A robot fish has a flat tail fin behind a swinging sheet-metal bracket. Between them goes one slim part, which must hold the fin upright and let it be changed with a hex key. Five a year, in fresh water.

Datum: the bracket's rear face, at the axis of its hole; x astern.

- Bracket: 2.66 mm thick. Its hole takes an M5 thread and is D-shaped: 5.2 mm across, with a flat 2.0 mm from the centre on the −y side. There is room for a lock nut in front.
- Fin: 2 mm plastic sheet, root at x = 12. Its near face lies 2 mm from the axis, also on the −y side. Two 3.2 mm holes at x = 21 and 36.
- Load: 9.4 N sideways, 81 mm behind the bracket, reversing with every beat.

The reversing load and the water decide for 316 stainless. A turned rod with two milled flats gives all the seats.

The rod is 6 mm thick and 42 mm long. From x = 12 a flat 2 mm from the axis takes the fin, held by two M3 screws in tapped holes.

The weakest section is at the first hole. The moment there is 9.4 × (81 − 21) = 564 N mm. What the flat and the hole leave has a section modulus of about 5.4 mm³, so stress is about 105 MPa, roughly half of yield.

A foot 9 mm across and 2 mm thick bears on the bracket, so the nut's clamping takes the bending rather than the thread alone. A 1 mm cone eases the change from foot to rod.

The M5 stud is 10 mm long, enough for sheet and lock nut. A flat 1.9 mm from its axis fits the D-hole and stops the fin from turning flat.

The model, in OpenSCAD:

```openscad
// Stem. The shoulder is x = 0. Both flats face -y: one keys the stud in the yoke, the fin lies on the other.

$fn = 96;

WEB = 25; // from a joint's axis to the outer face of its yoke
M3 = 3;
M5 = 5;
EDGE = 0.5; // broken edges and lead-ins
FIN_ROOT = 37;
FIN_HOLES = [9, 24];
STEM_D = 6;
STEM_FLAT = 2; // the flat's distance from its axis
STEM_L = 42; // length behind the yoke
STEM_FOOT_D = 9; // bears on the yoke
STEM_FOOT = 2;
STUD_L = 10;
STUD_FLAT = 1.9;
eps = 0.01;

module turned() {
    rotate([0, 90, 0])
        rotate_extrude()
            polygon([
                [0, -STUD_L],
                [0, STEM_L],
                [STEM_D / 2, STEM_L],
                [STEM_D / 2, STEM_FOOT + 1],
                [STEM_D / 2 + 1, STEM_FOOT],
                [STEM_FOOT_D / 2, STEM_FOOT],
                [STEM_FOOT_D / 2, 0],
                [M5 / 2, 0],
                [M5 / 2, EDGE - STUD_L],
                [M5 / 2 - EDGE, -STUD_L]
            ]);
}

difference() {
    turned();

    // flat for the fin
    translate([FIN_ROOT - WEB, -STEM_FLAT - STEM_D, -STEM_D])
        cube([STEM_L, STEM_D, 2 * STEM_D]);

    // flat on the stud
    translate([-STUD_L - eps, -STUD_FLAT - STEM_D, -STEM_D])
        cube([STUD_L + eps, STEM_D, 2 * STEM_D]);

    for (x = FIN_HOLES)
        translate([FIN_ROOT - WEB + x, 0, 0])
            rotate([90, 0, 0])
                cylinder(d = M3, h = 2 * STEM_D, center = true);
}
```
